- Carries the pitch pivot of a load deck across the top of a tracked carrier's centre frame. The deck rocks slowly through 35°.
- Datum: the pivot's axis, at the machine's middle.
- Two frame plates, 10 mm thick, stand from 90 to 100 mm on each side. They are rounded to a 62 mm radius about the axis, and will be cut to suit and welded on.
- A 50 mm pin runs right through. It turns in two bushes, 60 mm outside and 50 long, each with a 3 mm flange of 76 mm diameter.
- The deck's hubs face the flanges at 158 mm on each side; 0.5 mm of play is wanted at each.
- Load: up to 64 kN across the axis, shared by both bushes.
- One M8 x 1 grease nipple must feed both bushes.
- The shop's boring head can't reach through from one side.
- 150 a year.

The length follows from the hubs: 2 × (158 − 3 − 0.5) = 309 mm. I take thick S355 tube, which welds well to the plates, and turn its ends.

An outside diameter of 90 mm leaves 15 mm of wall round each bush and 17 mm of plate round the tube. Each bush puts 32 kN about 30 mm outside its plate: 32,000 × 29.5 / 60,800 mm³ = 16 MPa, so the tube stays stiff under the pin.

Between the seats the bore is 56 mm. That leaves a 3 mm ring of space round the pin, and one tapped M8 x 1 hole at the middle fills it with grease for both bushes.

The seats are 60 mm in diameter and 52 deep, 2 mm deeper than the bushes, so the flanges seat on the end faces. Welding would pull finished seats out of line, so they are bored in the welded frame. The second is bored with the first one located on a plug. Small chamfers lead the bushes in.

The part in build123d (millimetres):

```python
"""Pivot tube."""

import math
from build123d import *

THRUST_T = 3
PIVOT_TUBE_D = 90
PIVOT_BUSH_OD = 60
PIVOT_BUSH_L = 50
SPINE_Y = 185
SPINE_T = 10
COLLAR_L = 32
PIVOT_TUBE_HALF = SPINE_Y + SPINE_T / 2 - COLLAR_L - THRUST_T - 0.5
X = Vector(1, 0, 0)
Y = Vector(0, 1, 0)
CUT = Mode.SUBTRACT


def closed(runs):
    """The face inside a chain of corners, each one point or three points of an arc."""
    edges = []
    for run, following in zip(runs, runs[1:] + runs[:1]):
        if len(run) == 3:
            edges.append(Edge.make_three_point_arc(*run))
        if (following[0] - run[-1]).length > 1e-6:
            edges.append(Edge.make_line(run[-1], following[0]))
    face = Face(Wire(edges))
    return face if face.normal_at().Z > 0 else -face


def figure(*corners):
    """A polygon of corners (u, v), or (u, v, radius) where they are rounded."""
    points, runs = [Vector(c[0], c[1]) for c in corners], []
    for k, (corner, p) in enumerate(zip(corners, points)):
        if len(corner) < 3:
            runs.append([p])
            continue
        a, b = (points[k - 1] - p).normalized(), (points[(k + 1) % len(points)] - p).normalized()
        half, r = math.acos(a.dot(b)) / 2, corner[2]
        runs.append([p + a * (r / math.tan(half)), p + (a + b).normalized() * (r / math.sin(half) - r), p + b * (r / math.tan(half))])
    return closed(runs)


def turned(*corners, at=Location(), mode=Mode.ADD):
    """A solid of revolution about z, from corners (radius, z)."""
    add(at * Solid.revolve(Plane.XZ * figure(*corners), 360, Axis.Z), mode=mode)


def drilled(points, way, d, depth, sunk=0, blind=False):
    """Holes from these points; a blind one ends in the drill's cone, and sunk is the diameter of a 90 degree countersink."""
    mouth = [(sunk / 2, 0), (d / 2, (sunk - d) / 2)] if sunk else [(d / 2, 0)]
    tool = Solid.revolve(Plane.XZ * figure((0, 0), *mouth, (d / 2, depth), (0, depth + 0.3 * d * blind)), 360, Axis.Z)
    add([aim(p, way) * tool for p in points], mode=CUT)


def aim(at, way, x=None):
    """The place whose z axis points this way."""
    way = Vector(way).normalized()
    return Location(Plane(Vector(at), x or (X - way * way.X if abs(way.X) < 0.9 else Y - way * way.Y), way))


def both_ends(corners):
    return [*corners, *[(c[0], -c[1], *c[2:]) for c in corners[::-1]]]


PIVOT_TUBE_BORE = 56

seat = PIVOT_TUBE_HALF - PIVOT_BUSH_L - 2
with BuildPart() as tube:
    turned(*both_ends([(PIVOT_TUBE_D / 2, PIVOT_TUBE_HALF - 1), (PIVOT_TUBE_D / 2 - 1, PIVOT_TUBE_HALF), (PIVOT_BUSH_OD / 2 + 1, PIVOT_TUBE_HALF),
                       (PIVOT_BUSH_OD / 2, PIVOT_TUBE_HALF - 1), (PIVOT_BUSH_OD / 2, seat), (PIVOT_TUBE_BORE / 2, seat)]))
    drilled([(PIVOT_TUBE_D / 2, 0, 0)], -X, 8, PIVOT_TUBE_D / 2 - 10)

result = tube.part
```
